We need a guard over the tail of a servo motor, where a bundle of leads arches across and would otherwise rub on the encoder. Four posts with M5 threads stand round the motor at (±31.8, ±31.8) mm from its axis; their ends are height zero. The encoder is 58 mm across and reaches 19 high. Its two plugs leave toward +y, in a band 29 mm wide.

The leads above hang no lower than 23. Two P-clips with M4 screws must be held at height 5: one on the −y side at x 21, one on the −x side at y 10, each 40 mm from the axis. The clips see only the pull of the cables as the arm swings. Nothing sharp may face the leads. Build rate: 300 a year.

There is little height to work with: 19 mm of encoder below and leads at 23. I make the guard 21.5 mm high with a 2 mm roof, which clears the encoder by 0.5 mm. The top edge is rounded by 6 mm, because the leads slide over it. That alone leaves sharp edges toward the leads: over the plugs' opening the rounding runs into the underside of the roof in a 48° edge, 40 mm long, and the mouths of the four screw holes stay unbroken. So I round that edge and the four mouths by 0.5 mm; 1 mm would use up the whole 6 mm rounding over the opening, as the roof is only 2 mm thick.

The plan is 80 x 80 mm, so the sides fall where the clips are wanted. A 59.6 mm pocket takes the encoder, and a 40 mm wide opening lets the plugs out. The screw heads sink 16.5 mm and bear on 5 mm of material, below the leads.

Pocket and side opening are open below and would leave a mould straight, but the two cross holes would need slides. At 300 a year I print it in PA12 powder, with no tool. Screws would wear threads in nylon, so each clip gets a pressed M4 insert in a 5 mm hole.

The model, in FreeCAD:

```python
"""Motor guard. It stands on four posts over the tail of motor 2, keeps the harness's bow off the encoder, and carries two clips."""

import math
import FreeCAD as App
import Part
from FreeCAD import Vector

CLEARANCE = {2.5: 2.9, 3: 3.4, 4: 4.5, 5: 5.5, 6: 6.6, 8: 9, 10: 11}
COUNTERBORE = {2.5: 5.5, 3: 6.5, 4: 8, 5: 10, 6: 11, 8: 15, 10: 18}
GUARD_H, GUARD_SKIN, GUARD_SEAT, INSERT = 21.5, 2, 5, (5, 8)  # the guard over the tail of motor 2, and its M4 inserts
CLIP_WIDE = 10
MOTOR_80 = dict(side=80, across=104, length=122, flange=8, pilot=70, pcd=90, screw=5, holes=4, shaft=19, out=35, key=6, brake=30, encoder=22, end_screw=5, sockets=(15, 12))


def polar(r, angle, x=0, y=0):
    return x + r * math.cos(math.radians(angle)), y + r * math.sin(math.radians(angle))


def bolt_circle(pcd, count, first=0):
    return [polar(pcd / 2, first + 360 * k / count) for k in range(count)]


def cleared(places, m, depth, head):
    """Clearance holes, counterbored head deep."""
    cutters = []
    for x, y in places:
        cutters.append(Part.makeCylinder(CLEARANCE[m] / 2, depth, Vector(x, y, GUARD_H - depth)))
        cutters.append(Part.makeCylinder(COUNTERBORE[m] / 2, head, Vector(x, y, GUARD_H - head)))
    return cutters


def motor_holes(motor):
    return bolt_circle(motor["pcd"], motor["holes"], 45)


def clip_reach(bore, m):
    """From a P-clip's screw to the middle of its loop."""
    return bore / 2 + 2 * m + 1.5


SHOULDER_CLIP = (23, 4)
GUARD_HALF = MOTOR_80["side"] / 2
# Each clip's screw: its place on the guard's side, and the way into the guard
GUARD_CLIPS = [(Vector(clip_reach(*SHOULDER_CLIP), -GUARD_HALF, CLIP_WIDE / 2), Vector(0, 1, 0)),
               (Vector(-GUARD_HALF, 10, CLIP_WIDE / 2), Vector(1, 0, 0))]  # the harness, the leads of motor 2

ENCODER_SHARE = 0.72  # of a motor's side

side, holes = MOTOR_80["side"], motor_holes(MOTOR_80)
guard = Part.makeBox(side, side, GUARD_H, Vector(-side / 2, -side / 2, 0))
guard = guard.makeFillet(10, [e for e in guard.Edges if e.BoundBox.ZLength > GUARD_H / 2])
guard = guard.makeFillet(6, [e for e in guard.Edges if e.CenterOfMass.z > GUARD_H - 0.01])

guard = guard.cut(Part.makeCylinder((ENCODER_SHARE * side + 2) / 2, GUARD_H - GUARD_SKIN))
guard = guard.cut(Part.makeBox(side / 2, side, GUARD_H - GUARD_SKIN, Vector(-side / 4, 0, 0)))  # for the motor's plugs
guard = guard.removeSplitter()

for cutter in cleared(holes, 5, GUARD_H, head=GUARD_H - GUARD_SEAT):
    guard = guard.cut(cutter)
for place, inward in GUARD_CLIPS:
    guard = guard.cut(Part.makeCylinder(INSERT[0] / 2, INSERT[1] + 1, place, inward))

lip = [e for e in guard.Edges
       if e.CenterOfMass.y > 37 and e.BoundBox.ZMin > GUARD_H - GUARD_SKIN - 1]  # of the roof, over the plugs' opening
mouths = [e for e in guard.Edges
          if min(abs(e.CenterOfMass.x), abs(e.CenterOfMass.y)) > 25
          and e.BoundBox.ZMin > GUARD_H - GUARD_SKIN]  # of the screw holes
guard = guard.makeFillet(0.5, lip + mouths)  # nothing sharp faces the leads

result = guard
Part.show(result)
```
